- Lower half of a magnetic block for microplates. A 4.3 N upper plate floats above it on repelling magnets.
- It stands in a robot's deck nest: 127.76 x 85.48 mm, each within 0.25 mm, corners R1.6 to 4.8.
- Datum: centre of the top face, x lengthwise.
- Four disc magnets, 6 mm across and 10 mm long, at (±45, ±37.5), flush with the top; each is pushed down with 5 N.
- Four shoulder screws at (±58.8, ±30) guide the upper plate: shoulder 4 x 10 mm, then 7 mm of M3 thread. The heads' undersides stand 7 mm above the top.
- The upper plate can land on the top face with 100 N.
- Mass at most 0.5 kg, but heavy enough that a 5.6 N pull on the upper plate does not lift the block.
- Up to 80 °C, 70% ethanol; no liquid may pass the screws to the deck.
- 300 a year.

The mass window picks the metal. At this footprint and 13.3 mm height, steel would weigh 1.14 kg; aluminium 6061-T6 weighs 0.39 kg, which with the upper plate's 4.3 N gives about 8 N against the 5.6 N pull. At 300 a year I mill it from sawn plate and anodise it.

The outline is 127.6 x 85.6 mm with R3 corners, inside the nest's tolerance. The screws set the height: each shoulder sinks 3 mm into a close 4 mm seat, which leaves 7 mm standing and takes the side loads. The thread reaches 10 mm deep, so I tap to 11 and drill to 11.8 mm. That leaves a closed floor against leaks: 1.5 mm thick, and still 0.75 mm under the tip of a 118° drill.

The magnets are brittle, so they are bonded into 6.2 mm pockets, 10 mm deep, with a small lead-in. A 2.5 mm hole under each lets air and surplus epoxy out, and a punch in.

The model, in OpenSCAD:

```openscad
// Base. The origin is the centre of the underside; the brief's datum, the top face, lies at z = BASE_H.

$fn = 96;

LENGTH = 127.6;
WIDTH = 85.6;
CORNER_R = 3;
BASE_H = 13.3;
EDGE_BREAK = 0.3;
// of each magnet's pocket: play on the diameter, lead-in at the mouth
GLUE_PLAY = 0.2;
POCKET_CHAMFER = 0.25;
// disc magnets that carry the upper plate, flush with the top face
CUSHION_X = 45;
CUSHION_Y = 37.5;
LOWER_D = 6;
LOWER_H = 10;
BOLT_X = 58.8;
BOLT_Y = 30;
SHOULDER_D = 4;
SEAT_DEPTH = 3; // the shoulder stands in an H8 seat of the base, which locates it and takes side loads
// blind, so no liquid passes the screws to the deck
TAP_DEPTH = 11;
TAP_DRILL_DEPTH = 11.8;
THREAD_D = 3;
THREAD_PITCH = 0.5;
TAP_DRILL_D = THREAD_D - THREAD_PITCH;
VENT_D = TAP_DRILL_D; // under each lower disc: lets air and epoxy out, and a punch in
LOWER_POCKET_D = LOWER_D + GLUE_PLAY;
eps = 0.01;

module corners(x, y, z = 0) {
    for (sx = [1, -1], sy = [1, -1])
        translate([sx * x, sy * y, z])
            children();
}

// drilled down from z = 0
module hole(d, depth) {
    translate([0, 0, -depth])
        cylinder(d = d, h = depth + eps);
}

module block() {
    hull()
        corners(LENGTH / 2 - CORNER_R, WIDTH / 2 - CORNER_R) {
            cylinder(r = CORNER_R - EDGE_BREAK, h = BASE_H);
            translate([0, 0, EDGE_BREAK])
                cylinder(r = CORNER_R, h = BASE_H - 2 * EDGE_BREAK);
        }
}

module magnet_pocket() {
    hole(LOWER_POCKET_D, LOWER_H);
    translate([0, 0, -POCKET_CHAMFER])
        cylinder(
            r1 = LOWER_POCKET_D / 2,
            r2 = LOWER_POCKET_D / 2 + POCKET_CHAMFER + eps,
            h = POCKET_CHAMFER + eps
        );
    hole(VENT_D, BASE_H + eps);
}

module bolt_seat() {
    hole(SHOULDER_D, SEAT_DEPTH);
    hole(THREAD_D, TAP_DEPTH);
    hole(TAP_DRILL_D, TAP_DRILL_DEPTH);
}

difference() {
    block();
    corners(CUSHION_X, CUSHION_Y, BASE_H)
        magnet_pocket();
    // seats for the guide bolts, tapped M3
    corners(BOLT_X, BOLT_Y, BASE_H)
        bolt_seat();
}
```
